The rear motors of a robot car sit in a box that rocks 6° each way on a fore-and-aft pivot. This part closes the box at the back and hangs it on the pivot. Datum: the ground under the middle of the axle, y sideways, z up, mm.

It bolts against two motor brackets, whose flanges have M3 nuts at y ±53.5, z 31 and 63.5. The M4 pivot bolt passes through at y 0, z 43 and loads it with up to 83 N upwards or downwards. In braking or reverse, the rear wheels also push the plate rearwards against the pivot's bearing, with up to 16 N before they skid. A fixed chassis tongue runs through below the pivot: half-width 13.5, from z 24.1 to 27.9. It must never be touched. The brackets span y ±61 and z 26 to 68.5; stay inside that. Indoors; 2,000 a year.

The large load lies in the plate's plane and the thrust across it is small, so a flat plate does the job: 1.9 mm 5052, laser-cut, with no bends. With 83 N at the pivot and screws 53.5 mm to each side, the moment is 41.5 × 53.5 = 2,220 N·mm. The 18.5 mm of depth at the pivot leaves about 94 mm³ after the bolt hole, so the stress is near 24 MPa. The thrust bends the plate flatwise: 8 × 53.5 = 428 N·mm on 14.2 × 1.9² / 6 = 8.5 mm³ at the bolt hole, which adds 50 MPa. Together that is about 74 MPa, under half of the 160 MPa or so at which 5052-H32 yields.

The lower notch is set by the tongue. At 6° the tongue's top corner moves to about y 15, z 29.4 as the plate sees it. The notch is 24 mm wide at its roof, z 36, and opens to 36 mm at the bottom edge, which leaves about 0.8 mm at full rock.

The plate is 116 mm wide, so its ends stay 3 mm inside the brackets. Four 3.4 mm holes take the screws and a 4.3 mm hole takes the pivot bolt. The top edge dips in the middle, and each side has a window, three slanted slots and a hook-shaped cut.

The part in build123d (millimetres):

```python
"""Rear carrier plate, drawn turned half round: +x, named AHEAD below, points to the car's rear."""

from build123d import *

FRAME = 1.9
CLEAR = {2: 2.2, 2.5: 2.8, 3: 3.4, 4: 4.3}  # clearance holes
FLOOR_Z = 26
CARRIER_L, CARRIER_TOP, PLATE_HALF, PLATE_SCREW_Y, PLATE_SCREW_Z = 43, 68.5, 58, 53.5, (31, 63.5)
PIVOT_Z = 43
NOTCH = ((18, FLOOR_Z), (12, 36))  # the flank of the rear plate's notch, which clears the chassis' tongue
PLATE_X = CARRIER_L / 2 + FRAME  # from the axle to a plate's outer face
AHEAD = (1, 0, 0)
SIDES = (1, -1)


def across(x):
    return Plane.YZ.offset(x)


def seat(at, way):
    """Where a screw's head bears, and the way that it looks."""
    return Location(Plane(origin=at, z_dir=way))


PLATE_HOLES = [seat((PLATE_X, s * PLATE_SCREW_Y, z), AHEAD) for s in SIDES for z in PLATE_SCREW_Z]


def panel(plane, t, points, windows=(), radius=1):
    """One flat of a sheet piece, about its middle plane. Corners (u, v) are rounded by radius; (u, v, r) has its own."""
    with BuildSketch(plane.offset(-t / 2)) as flat:
        with BuildLine():
            FilletPolyline(*[p[:2] for p in points], radius=[p[2] if len(p) > 2 else radius for p in points], close=True)
        make_face()
        for window in windows:
            with BuildLine():
                FilletPolyline(*[p[:2] for p in window], radius=[p[2] if len(p) > 2 else 0.5 for p in window], close=True)
            make_face(mode=Mode.SUBTRACT)
    extrude(flat.sketch, t, dir=plane.z_dir)


def box(u0, v0, u1, v1, r=1):
    return [(u0, v0, r), (u1, v0, r), (u1, v1, r), (u0, v1, r)]


def pierce(seats, d, reach=5):
    with Locations(*seats):
        Hole(d / 2, reach)


def carrier_plate(notch, windows=()):
    edge = [*notch, (PLATE_HALF, FLOOR_Z, 3), (PLATE_HALF, CARRIER_TOP, 3), (48, CARRIER_TOP, 2), (45, 65.5, 2), (27, 65.5, 2), (15, 54.5, 2), (0, 54.5, 0)]
    with BuildPart() as plate:
        panel(across(PLATE_X - FRAME / 2), FRAME, edge, [box(34, 45, 47.5, 53, 1.5), *windows])
        mirror(about=Plane.XZ)
        pierce(PLATE_HOLES, CLEAR[3])
        pierce([seat((PLATE_X, 0, PIVOT_Z), AHEAD)], CLEAR[4])
    return plate.part


slashes = [[(y - 1.2, z), (y + 1.2, z), (y + 1.2 + 0.6 * (z - 34.5), 34.5), (y - 1.2 + 0.6 * (z - 34.5), 34.5)] for y, z in ((18.5, 41), (24.5, 42), (25, 52))]
hook = [(36.5, 42), (45.5, 42), (45.5, 39.8), (40.6, 39.8), (43.8, 34.5), (41, 34.5)]

result = carrier_plate([(0, NOTCH[1][1], 0), (*NOTCH[1], 2), NOTCH[0]], [*slashes, hook])
```
